- A robot's face, which is also the screen: a lens behind it throws the moving picture onto its inside. 5 a year.
- Datum: tilt axis at the middle, y rearward, z up.
- The lens front is at (0, -16, 100), and its beam opens 72 degrees each way across the face.
- The face must have a nose, and the picture must be evenly bright and visible from the side.
- Helmet: inner wall 77.5 mm from the middle and its front at y = -94.5, at z = 113; 64.5 mm and -79.5 at z = 29. Its face opening ends at y = -42 beside the cheeks.
- Fixing points: helmet lugs 3 mm thick, front faces at y = -30, with 2.4 mm holes at x, z = (±54, 40) and (±67, 172).
- No fixing may show from the front.

Even brightness asks for an even wall that scatters light. I print it solid in opal white PETG, 1.2 mm thick, which passes about 45% of the light, and spray the inside with a rear-projection coat.

The skin follows the helmet's inner wall 1.2 mm inside it; above the eyes it falls back by up to 7 mm more. Beside the cheeks the edge runs 7 mm behind the rim of the opening, so the rim hides it. Seen from the lens, that rim lies at about 70 degrees, within the beam.

It is printed upright in 0.1 mm layers. The nose's underside therefore slopes, rising 6 mm for every 8 it stands out, so that it does not droop.

Four tabs reach back to the lugs and hold M2 inserts; the screws come from behind. The nose is as thin as the rest, or it would show as a dark patch.

The two upper tabs are 6 mm long, half as long as the lower ones. At 12 mm they would reach forward to y = -42, but at z = 172 the rim of the opening lies at about y = -39, so 3 mm of solid tab would stand in the picture at each temple, and with its shadow the dark patch would be about 5 mm wide. At 7 mm the shadow would still just reach the rim; at 6 mm it ends about 1 mm behind it. The insert holes go right through these two tabs, whose 6 mm hold the 4 mm insert and the end of an M2 x 8 screw, which reaches in 5 mm.

The model, in FreeCAD:

```python
"""Mask."""

import math
import FreeCAD as App
import Part
from FreeCAD import Vector

HELMET_WALL = 3.5
MASK_WALL = 1.2
HEAD_ROWS = [
    (-12, 44, -58, -8, 32, 2.2), (-2, 53, -64, -8, 50, 2.2), (10, 60, -71, -8, 67, 2.3), (29, 68, -83, -8, 88, 2.4),
    (52, 74, -93, -8, 108, 2.5), (76, 78, -97, -8, 122, 2.5), (113, 81, -98, -8, 134, 2.5), (160, 82, -99, -8, 133, 2.5),
    (180, 80, -98, -8, 124, 2.5), (193, 76, -91, -6, 113, 2.4), (205, 67, -79, -3, 99, 2.3), (218, 51, -58, 2, 77, 2.1),
    (228, 28, -28, 6, 48, 2), (234, 4, 3, 8, 14, 2),
]
MASK_GAP = 1.2
MASK_CREASE = (0.8, 0.2)  # a faint ridge from the nose to the chin: its width and height
MASK_SEAM_AT, MASK_SEAM_LEAN, MASK_SEAM = (0, -93, 122), 15, (0.6, 0.2)  # a fine seam across the eyes: its width and depth
FOREHEAD = {160: 3, 180: 7, 193: 7, 205: 6}  # at these rows the mask falls back under the brow peak
FACE_OPENING = [(-108, 205), (-84, 204), (-66, 200), (-52, 193), (-42, 183), (-38, 160), (-42, 115), (-43, 72), (-44, 46), (-53, 25), (-62, 12), (-70, 6), (-82, 3)]  # (y, z)
MASK_EDGE = [(-108, 186), (-88, 187), (-77, 190), (-63, 196), (-47, 196), (-36, 186), (-32, 160), (-35, 115), (-36, 72), (-36, 44), (-45, 21), (-53, 9), (-62, 3), (-82, 0)]  # (y, z)
NOSE_ROWS = [(71, 14, -91, -86, -78, 2.4), (77, 15, -99, -86, -78, 2.1), (83, 15, -106.5, -86, -78, 1.9), (90, 14, -110, -86, -78, 1.8),
             (103, 12, -105, -86, -78, 1.9), (121, 11, -99, -86, -78, 2.1), (142, 10, -91, -85, -78, 2.4)]
INSERT_DEEP = 7.5
MASK_Y, MASK_SPOTS = -30, [(s * x, z) for x, z in ((54, 40), (67, 172)) for s in (1, -1)]
FORE = Vector(0, -1, 0)
ALL = (-400, 400)
MASK_SEATS = [Vector(x, MASK_Y, z) for x, z in MASK_SPOTS]


def pairwise(items):
    """Each item with the next one."""
    return list(zip(items, items[1:]))


def oval(z, half, front, mid, back, n, count=28):
    """Points round one row, from the back by way of +x."""
    points = []
    for k in range(count):
        s, c = math.sin(math.pi * (2 * k + 1) / count), math.cos(math.pi * (2 * k + 1) / count)
        r = (abs(s) ** n + abs(c) ** n) ** (-1 / n)
        points.append(Vector(half * r * s, mid + r * c * (back - mid if c > 0 else mid - front), z))
    return points


def even(rings, count):
    """Rings at even steps, on smooth curves through the given ones."""
    steps = [sum((q - p).Length for p, q in zip(a, b)) / len(a) for a, b in pairwise(rings)]
    rates = [[(q - p) * (1 / h) for p, q in zip(a, b)] for (a, b), h in zip(pairwise(rings), steps)]
    slopes = [rates[0]]
    for (a, b), (h, g) in zip(pairwise(rates), pairwise(steps)):
        slopes.append([(p * g + q * h) * (1 / (g + h)) for p, q in zip(a, b)])
    slopes.append(rates[-1])
    out = []
    for i in range(count):
        s, k = i * sum(steps) / (count - 1), 0
        while k < len(steps) - 1 and s > steps[k]:
            s, k = s - steps[k], k + 1
        t, h = s / steps[k], steps[k]
        out.append([a * ((1 + 2 * t) * (1 - t) ** 2) + p * (t * (1 - t) ** 2 * h) + b * (t * t * (3 - 2 * t)) + q * (t * t * (t - 1) * h)
                    for a, b, p, q in zip(rings[k], rings[k + 1], slopes[k], slopes[k + 1])])
    return out


def lofted(rings, inset=0, count=16):
    """A smooth solid through rings of points; inset moves its skin inward."""
    rings, skin = even(rings, count), []
    for k, ring in enumerate(rings):
        below, above = rings[max(k - 1, 0)], rings[min(k + 1, count - 1)]
        ring = [p - (above[i] - below[i]).cross(ring[(i + 1) % len(ring)] - ring[i - 1]).normalize() * inset for i, p in enumerate(ring)]
        if k in (0, count - 1):
            level = sum(q.z for q in ring) / len(ring)
            ring = [Vector(p.x, p.y, level) for p in ring]
        skin.append(ring)
    middle = rings[count // 2]
    run = [0.0]
    for a, b in pairwise(middle + middle[:1]):
        run.append(run[-1] + (b - a).Length)
    parameters = [s / run[-1] for s in run]
    wires = []
    for ring in skin:
        curve = Part.BSplineCurve()
        curve.interpolate(Points=ring, PeriodicFlag=True, Parameters=parameters)
        wires.append(Part.Wire([curve.toShape()]))
    return Part.makeLoft(wires, True, False, False, 8)


def face_body(inset=0):
    rows = [(z, half, front + FOREHEAD.get(z, 0), *rest) for z, half, front, *rest in HEAD_ROWS]
    return lofted([oval(*row) for row in rows], HELMET_WALL + MASK_GAP + inset, 24)


def nose_body(inset=0):
    return lofted([oval(*row, 16) for row in NOSE_ROWS], inset, 14)


def prism(curve, corners, start, end):
    """A solid from start to end along x: a spline through curve, closed by lines through corners."""
    points = [Vector(start, y, z) for y, z in curve]
    spline = Part.BSplineCurve()
    spline.interpolate(points)
    lines = Part.makePolygon([points[-1], *(Vector(start, y, z) for y, z in corners), points[0]])
    return Part.Face(Part.Wire([spline.toShape(), *lines.Edges])).extrude(Vector(end - start, 0, 0))


def block(x, y, z):
    """A box between three pairs of limits."""
    return Part.makeBox(*(max(v) - min(v) for v in (x, y, z)), Vector(min(x), min(y), min(z)))


def insert_holes(places, size=3):
    return [Part.makeCylinder((size + 1) / 2, INSERT_DEEP, p, FORE) for p in places]


def ribs(places, d, depth):
    """At each place, a boss that a web ties outward to the shell's wall."""
    return [block((p.x - math.copysign(d / 2, p.x), math.copysign(ALL[1], p.x)), (p.y, p.y - depth), (p.z - d / 2, p.z + d / 2)) for p in places]


tabs = ribs(MASK_SEATS[:2], 7, 12) + ribs(MASK_SEATS[2:], 7, 6)  # the upper two are short, so that the opening's rim hides them and their shadow; their insert holes go through

room = face_body(MASK_WALL).cut(tabs)

outline = prism(MASK_EDGE, [(-130, MASK_EDGE[-1][1]), (-130, MASK_EDGE[0][1])], -100, 100)
outline = outline.fuse(tabs).removeSplitter()

seam = block((-100, 100), (-30, 80), (0, MASK_SEAM[0]))
seam.Placement = App.Placement(Vector(*MASK_SEAM_AT), App.Rotation(Vector(1, 0, 0), -MASK_SEAM_LEAN))
seam = seam.cut(face_body(MASK_SEAM[1])).cut(nose_body(MASK_SEAM[1]))

crease = face_body(-MASK_CREASE[1]).common(
    block((-MASK_CREASE[0] / 2, MASK_CREASE[0] / 2), (ALL[0], MASK_Y), (FACE_OPENING[-1][1], NOSE_ROWS[1][0])))

mask = face_body().fuse(crease).removeSplitter()
mask = mask.fuse(nose_body()).removeSplitter()
mask = mask.cut(seam)
mask = mask.cut(room)
mask = mask.cut(nose_body(MASK_WALL))
mask = mask.common(outline)
mask = mask.cut(insert_holes(MASK_SEATS, 2))

result = mask.removeSplitter()
Part.show(result)
```
